This finger of an air gripper turns a piston's push into grip. 1,500 a year, each under 5 g. Sizes are in mm from its pivot, x outward, z up, gripper open.

- Pivot: a 2.505 dowel, in a slot 5 wide. Closing turns it 14°, tip inward.
- Piston: flat face 5 across at x -1.35, its 7.95 rim 0.4 back; axis z 9, 30 N, travel 2.3.
- Stops: open, a wall at x -0.55, z 3.7 to 4.8; closed, a roof at z 3.7.
- Opening spring: 3.7 across, at z -6, its end at x 3; guide it over 6.
- The other finger's fork, 2.65 wide and 5.9 to 8.3 inward, swings from z -0.8 to 0.8 and must move equally.
- Pad: back 8 wide, from (16.5, -34.8) upward, leaning 3° inward. Studs 4.5, 13.5 and 22.5 up it: necks 3 x 2, heads 3.7.
- Knock: 100 N from any side, 1 above the tip.

The knock picks the alloy. At the upper stud hole the 3.5 x 8 mm leg sees 100 × 21.5 = 2,150 N mm, about 260 MPa. 6061-T6 would be close to its yield; 7075-T6 has nearly twice that, and steel would break the mass limit. The finger is milled from plate, with inside corners of at least 0.8 mm radius for the cutter.

The hub is 4.8 mm thick to turn in the slot, and its hole is reamed to 2.53 mm. The tail ends in a 1.2 mm radius that bears just above the piston's axis. Below the nose, its inner face leans 3° more than the swing, which keeps it off the piston's flat when closed.

A 2.5 mm round tooth works in the fork, midway between the pivots. The spring's pocket is 4 mm wide and leaves walls of only 0.4 mm. Counterbores in the leg's outer face take the stud heads.

The part in CadQuery (millimetres):

```python
"""Right finger."""

from math import cos, radians, sin, sqrt, tan
import cadquery as cq

BODY_H = 29.5
ROOF_DROP = 16.5  # roof of the finger slot, the closed stop
WEB_HALF = 6.2  # the web under the bore ends here, and is the open stop
PIVOT_X, PIVOT_DROP = 6.75, 20.2
REACH, WIDTH_OPEN = 25.5, 53.5
SWING = 14  # open to closed
FINGER_W, HUB_W = 8, 4.8
PIVOT_HOLE_D, PIVOT_SINK_D = 2.53, 3.1  # reamed, and plugged for anodising
LEG_T, LEG_SPLAY, TIP_R = 3.5, 3, 0.4
ARM_UNDER, ARM_TOP, ARM_SLOPE = -9.6, -4, 9
ARM_ROOT_R, ELBOW_R = 3.2, 1
CUTTER_R = 0.8  # inside corners, the one between arm and leg too
FLARE_FROM, FLARE_TO, FLARE_R = 7, 14.7, 5  # the arm widens from hub to leg
HUB_BACK, KNEE_R = 3.3, 2  # outer face of the hub, and its bend into the tail
HEEL_X, HEEL_ANGLE, EDGE_R = 1, 60, 0.5
NOSE_X, NOSE_Z, NOSE_R = -0.15, 9.6, 1.2  # round end of the tail; it bears just above the piston's axis, against the tipping by its own friction
TAIL_RELIEF = 3  # its inner face leans this much more than its back
SHOULDER_END, TAIL_ROOT = 2.2, 2.6  # the hub falls from its stop shoulder to the root of the tail
BOSS_UNDER = -8.9  # boss that holds the spring
POCKET_D, POCKET_DEPTH = 4, 6  # the two pockets guide all but 7.5 of the spring, which keeps it from buckling
POCKET_Z = -6  # its middle, under the pivot; it is square to the leg, so that the spring bends less when closed
POCKET_LEAD, POCKET_LEAD_ANGLE = 0.35, 30
TOOTH_D, TOOTH_ROOT, TOOTH_ROOT_R = 2.5, 4.8, 0.3  # round tooth of the right finger
LINK_UNDER, LINK_LEAD = 2.7, 0.4  # underside of the tooth's root, and the chamfer with which its tip enters the slot
STUD_COUNT, STUD_PITCH, STUD_FIRST = 3, 9, 4.5
STUD_SINK_D = 4.2
STUD_D, STUD_NECK, STUD_LEAD = 3, 2, 0.4  # the hole is countersunk where the stud's head enters
TOP_Z = REACH + BODY_H
PIVOT_Z = TOP_Z - PIVOT_DROP
TIP_X = WIDTH_OPEN / 2 - PIVOT_X
LEG_FRAME = cq.Location((TIP_X - LEG_T, 0, -PIVOT_Z), (0, -LEG_SPLAY, 0))  # inner face of the leg, z up from its tip
POCKET_FRAME = cq.Location((0, 0, POCKET_Z), (0, -LEG_SPLAY, 0)) * cq.Location((-POCKET_DEPTH / 2, 0, 0))  # face of the boss, x into the pocket
STUDS = [STUD_FIRST + k * STUD_PITCH for k in range(STUD_COUNT)]
STOP_R = PIVOT_DROP - ROOF_DROP  # from the pivot to the shoulder that meets the roof
TOOTH_AT = PIVOT_X / cos(radians(SWING / 2))  # the tooth is on the middle plane at both ends of the swing
LINK_TIP = TOOTH_AT + TOOTH_D / 2  # how far along the link the tooth reaches


def polar(length, angle):
    """A vector of this length, at this angle to x."""
    return cq.Vector(length * cos(radians(angle)), length * sin(radians(angle)))


def link(along, across):
    """A point of the tooth: along the line that is level at half swing, inward from the pivot, and above it."""
    return polar(-along, SWING / 2) + polar(across, SWING / 2 + 90)


def shoulder(along):
    """The point of the stop shoulder that lies so far along the link."""
    half = radians(SWING / 2)
    return link(along, (STOP_R - along * sin(half)) / cos(half))


def rounded(profile, start, corners, end):
    """Draw lines from start to end, by way of corners that each have a radius."""
    points = [cq.Vector(p) for p in (start, *(at for at, _ in corners), end)]
    radii = [r for _, r in corners]
    for before, corner, after, r in zip(points, points[1:], points[2:], radii):
        u, v = (before - corner).normalized(), (after - corner).normalized()
        half = u.getAngle(v) / 2
        first, last = corner + u * (r / tan(half)), corner + v * (r / tan(half))
        middle = corner + (u + v).normalized() * (r / sin(half) - r)
        profile = profile.lineTo(first.x, first.y).threePointArc(middle, last)
    return profile.lineTo(points[-1].x, points[-1].y)


def finger_outline():
    """Tail, hub, arm and leg, with the tooth on the inner side of the hub."""
    splay, slope, lean = (tan(radians(a)) for a in (LEG_SPLAY, ARM_SLOPE, SWING))
    nose = cq.Vector(NOSE_X, NOSE_Z)
    nose_back = nose + polar(NOSE_R, SWING)
    nose_front = nose - polar(NOSE_R, SWING + TAIL_RELIEF)
    elbow_x = (TIP_X - splay * (PIVOT_Z + ARM_TOP + slope * HUB_BACK)) / (1 - splay * slope)
    neck_along = TOOTH_ROOT + CUTTER_R  # the tooth's neck is two cutter rounds that touch hub and head
    link_half = sqrt((TOOTH_D / 2 + CUTTER_R) ** 2 - (TOOTH_AT - neck_along) ** 2)
    mouth_x, _, mouth_z = POCKET_FRAME.toTuple()[0]
    web = WEB_HALF - PIVOT_X
    under, inward = link(0, -LINK_UNDER), link(1, 0)
    boss_along = (mouth_x + splay * (mouth_z - under.y) - under.x) / (inward.x + splay * inward.y)
    back = [  # corner and radius, from the nose down the outside and up to the link
        ((HUB_BACK, nose_back.y - (HUB_BACK - nose_back.x) / lean), KNEE_R),  # tail
        ((HUB_BACK, ARM_TOP), ARM_ROOT_R),  # arm
        ((elbow_x, ARM_TOP - slope * (elbow_x - HUB_BACK)), ELBOW_R),
        ((TIP_X, -PIVOT_Z), TIP_R),  # leg
        ((TIP_X - LEG_T, -PIVOT_Z), TIP_R),
        ((TIP_X - LEG_T - splay * (PIVOT_Z + ARM_UNDER), ARM_UNDER), CUTTER_R),
        ((HEEL_X, ARM_UNDER), EDGE_R),  # heel
        ((HEEL_X - (BOSS_UNDER - ARM_UNDER) / tan(radians(HEEL_ANGLE)), BOSS_UNDER), CUTTER_R),
        ((mouth_x + splay * (mouth_z - BOSS_UNDER), BOSS_UNDER), EDGE_R),  # spring boss
        (link(boss_along, -LINK_UNDER), CUTTER_R),
        (link(TOOTH_ROOT, -LINK_UNDER), TOOTH_ROOT_R),
    ]
    front = [  # from the link over the hub to the nose
        (shoulder(TOOTH_ROOT), EDGE_R),  # stop shoulder
        (shoulder(SHOULDER_END), EDGE_R),
        ((web, TAIL_ROOT), CUTTER_R),  # root of the tail, which rests on the web when open
        ((web, nose_front.y - (web - nose_front.x) / tan(radians(SWING + TAIL_RELIEF))), KNEE_R),
    ]
    low, high = (link(TOOTH_ROOT, way * link_half) for way in (-1, 1))
    centre = link(TOOTH_AT, 0)
    neck = [centre + (link(neck_along, way * link_half) - centre).normalized() * (TOOTH_D / 2) for way in (-1, 1)]

    outline = cq.Workplane("XZ").moveTo(nose_back.x, nose_back.y)
    outline = (
        rounded(outline, nose_back, back, low)
        .threePointArc(link(neck_along, CUTTER_R - link_half), neck[0])
        .threePointArc(link(LINK_TIP, 0), neck[1])
        .threePointArc(link(neck_along, link_half - CUTTER_R), high)
    )
    return (
        rounded(outline, high, front, nose_front)
        .threePointArc(nose + cq.Vector(0, NOSE_R), nose_back)
        .close()
    )


piece = finger_outline().extrude(FINGER_W / 2, both=True)

# Hub and tail are thinned to lie between the cheeks
waste = (
    rounded(
        cq.Workplane("XY").moveTo(-TIP_X, HUB_W / 2),
        (-TIP_X, HUB_W / 2),
        [((FLARE_FROM, HUB_W / 2), FLARE_R)],
        (FLARE_TO, FINGER_W / 2),
    )
    .lineTo(-TIP_X, FINGER_W / 2)
    .close()
    .extrude(PIVOT_Z, both=True)
)
piece = piece.cut(waste).cut(waste.mirror("XZ"))

# Lead-in on both sides of the link's tip
lead = (
    cq.Workplane(cq.Plane(cq.Location((0, 0, 0), (0, -SWING / 2, 0))))
    .pushPoints([(-LINK_TIP, -HUB_W / 2), (-LINK_TIP, HUB_W / 2)])
    .polygon(4, 2 * LINK_LEAD)
    .extrude(STOP_R, both=True)
)
piece = piece.cut(lead)

# Pivot hole, countersunk on both sides
pivot_r, sink_r = PIVOT_HOLE_D / 2, PIVOT_SINK_D / 2
sink_y = HUB_W / 2 - (sink_r - pivot_r)
pivot = (
    cq.Workplane("XY")
    .polyline([
        (0, -HUB_W / 2), (sink_r, -HUB_W / 2), (pivot_r, -sink_y),
        (pivot_r, sink_y), (sink_r, HUB_W / 2), (0, HUB_W / 2),
    ])
    .close()
    .revolve(360, (0, 0), (0, 1))
)
piece = piece.cut(pivot)

# Spring pocket
pocket = (
    cq.Workplane(cq.Plane(POCKET_FRAME))
    .polyline([
        (0, 0),
        (0, POCKET_D / 2 + POCKET_LEAD * tan(radians(POCKET_LEAD_ANGLE))),
        (POCKET_LEAD, POCKET_D / 2),
        (POCKET_DEPTH, POCKET_D / 2),
        (POCKET_DEPTH, 0),
    ])
    .close()
    .revolve(360, (0, 0), (1, 0))
)
piece = piece.cut(pocket)

# Stud holes, counterbored from the outer face of the leg
for z in STUDS:
    stud = (
        cq.Workplane(cq.Plane(LEG_FRAME * cq.Location((0, 0, z))))
        .polyline([
            (0, 0),
            (0, STUD_D / 2 + STUD_LEAD),
            (STUD_LEAD, STUD_D / 2),
            (STUD_NECK, STUD_D / 2),
            (STUD_NECK, STUD_SINK_D / 2),
            (LEG_T, STUD_SINK_D / 2),
            (LEG_T, 0),
        ])
        .close()
        .revolve(360, (0, 0), (1, 0))
    )
    piece = piece.cut(stud)

result = piece
```
